Please design the white outer face of a robot's upright, 7,200 a year. It closes a channel 92 mm wide outside, whose two edges lie in one plane; inside, the channel is 87 mm wide. An aluminium core stands 2.5 mm behind that plane over the middle 50 mm.

Datum: the cover's lower end. A cap above begins at 737 mm, its outer wall 3 mm thick and flush with the cover. Screws of 2.9 mm come from behind the channel, through wells in its floor, 33 mm either side of the middle, at 112, 407 and 702 mm. Their seats lie 15.5 mm behind the edge plane; the upper four are slots that allow 1.2 mm up or down. No screw may show. A 150 N knock can land at the upper screws. Temperature is 0 to 40 °C.

A long visible face with hidden fixings at this volume is an injection moulding; PC-ABS takes knocks.

The plate is 3 mm thick and 734.6 mm long. Six cored bosses, 15.5 mm long, reach the screw seats, so all screws come from behind. If two bosses take the 150 N, each sees under 3 MPa. At its root, though, a boss's wall is 2.35 mm thick, 78% of the plate's, where 60% is the usual limit behind a visible face: on the full plate, the bosses could leave sink marks that betray the screws. The largest ball that fits into the plastic there would be 3 + 2.35²/(4 × 3) = 3.5 mm across. So a groove 1.5 mm wide and 0.8 mm deep runs round each root, and the core runs 0.8 mm into the plate. The boss then stands on 2.2 mm, and the ball shrinks to 2.2 + 2.35²/(4 × 2.2) = 2.8 mm, less than the plate's own 3 mm. Under the knock, the 2.2 mm round a root shears at 75 N / 46 mm² = 1.6 MPa.

Plastic grows more than the aluminium behind it. From the lowest screws to the top is 623 mm; over 40 K that length gains about 1.2 mm on the metal. So the cover ends 2.4 mm below the cap. A tongue 8 mm high and 80 mm wide runs on behind the cap's wall, hides the gap and keeps both faces flush. Its tip is chamfered to lead the cap on, and it clears the core.

Two ribs along the back, 5 mm deep, slip inside the channel with 0.3 mm of play and centre the cover. The gate is on the rear edge.

The model, in CadQuery:

```python
"""Outer cover. Its tongue slides behind the shoulder cap, which a chamfer leads on.

Z runs up the upright, and the cover's lower end lies at z = 33.2. X points out of the visible face, and the channel's edges lie at x = 224.
"""

import math
import cadquery as cq

SIDES = (1, -1)
WALL = 3
THIN_WALL = 2.5
SEAM = 0.4
LIP_T = 1.6
LIP_PLAY = 0.3
RIB_T = 1.6
INNER_X, OUTER_X, HALF_DEPTH = 198, 227, 46
LOW_SEAM = 33
HIGH_SEAM = 770
COVER_LAP = 8
COVER_LAP_ROOT = 2
OUTER_LAP_HALF = 40
WELL_V = 33
WELL_W = (145, 440, 735)
WELL_DEPTH = 8
FLOAT = 2  # added to the seam under the cap, for the cover to grow into
PILOT = 2.3
BOSS_D = 6.4
SINK_GROOVE = (9.7, 0.8)  # outside diameter and depth, in the plate round each boss: it keeps sink marks off the visible face


def tan(degrees):
    return math.tan(math.radians(degrees))


def pegs(points, x, d, length, draft):
    """Round bosses or holes that start d across at each (y, z) point and run along X, widening by draft."""
    cone = cq.Solid.makeCone(d / 2, d / 2 + length * tan(draft), length)
    return (
        cq.Workplane("YZ", origin=(x, 0, 0))
        .pushPoints(points)
        .eachpoint(lambda place: cone.moved(place), True)
    )


SPLIT_X = OUTER_X - WALL
WELLS = [(s * WELL_V, w) for w in WELL_W for s in SIDES]
WELL_END = INNER_X + WELL_DEPTH + THIN_WALL
COVER_ENDS = (LOW_SEAM + SEAM / 2, HIGH_SEAM - SEAM / 2 - FLOAT)  # the upper seam is a lapped shadow gap that the long covers grow into
OUTER_LAP_X = (SPLIT_X - LIP_PLAY - LIP_T, SPLIT_X - LIP_PLAY)

(low, high), (back, face) = COVER_ENDS, OUTER_LAP_X
root, tip = high - COVER_LAP_ROOT, high + COVER_LAP

plate = (
    cq.Workplane("XY", origin=(0, 0, low))
    .polyline([(SPLIT_X, -HALF_DEPTH - 0.2), (OUTER_X, -HALF_DEPTH), (OUTER_X, HALF_DEPTH), (SPLIT_X, HALF_DEPTH + 0.2)])
    .close()
    .extrude(high - low)
    .edges("|Z and >X")
    .fillet(2.4)
)

tongue = (
    cq.Workplane("XZ")
    .polyline([(SPLIT_X, root), (SPLIT_X, high), (face, high), (face, tip - LIP_T), (face - LIP_T / 2, tip), (back, tip), (back, root)])
    .close()
    .extrude(OUTER_LAP_HALF, both=True)
)

# lips that centre it in the channel
lips = (
    cq.Workplane(cq.Plane(origin=(SPLIT_X, 0, (low + high) / 2), xDir=(0, 0, 1), normal=(-1, 0, 0)))
    .pushPoints([(0, side * (HALF_DEPTH - 3.6)) for side in SIDES])
    .rect(high - low - 10, RIB_T)
    .extrude(5, taper=0.6)
)

# cored bosses for thread-forming screws, from their tip to the wall, and sunk into it
boss_length = SPLIT_X - WELL_END + SINK_GROOVE[1]

result = (
    plate.union(tongue)
    .union(lips)
    .cut(pegs(WELLS, SPLIT_X, *SINK_GROOVE, -1))  # the bosses fill the middle of these pits, and leave the grooves
    .union(pegs(WELLS, WELL_END, BOSS_D, boss_length + 0.5, 0.55))
    .cut(pegs(WELLS, WELL_END, PILOT, boss_length, -0.55))
)
```
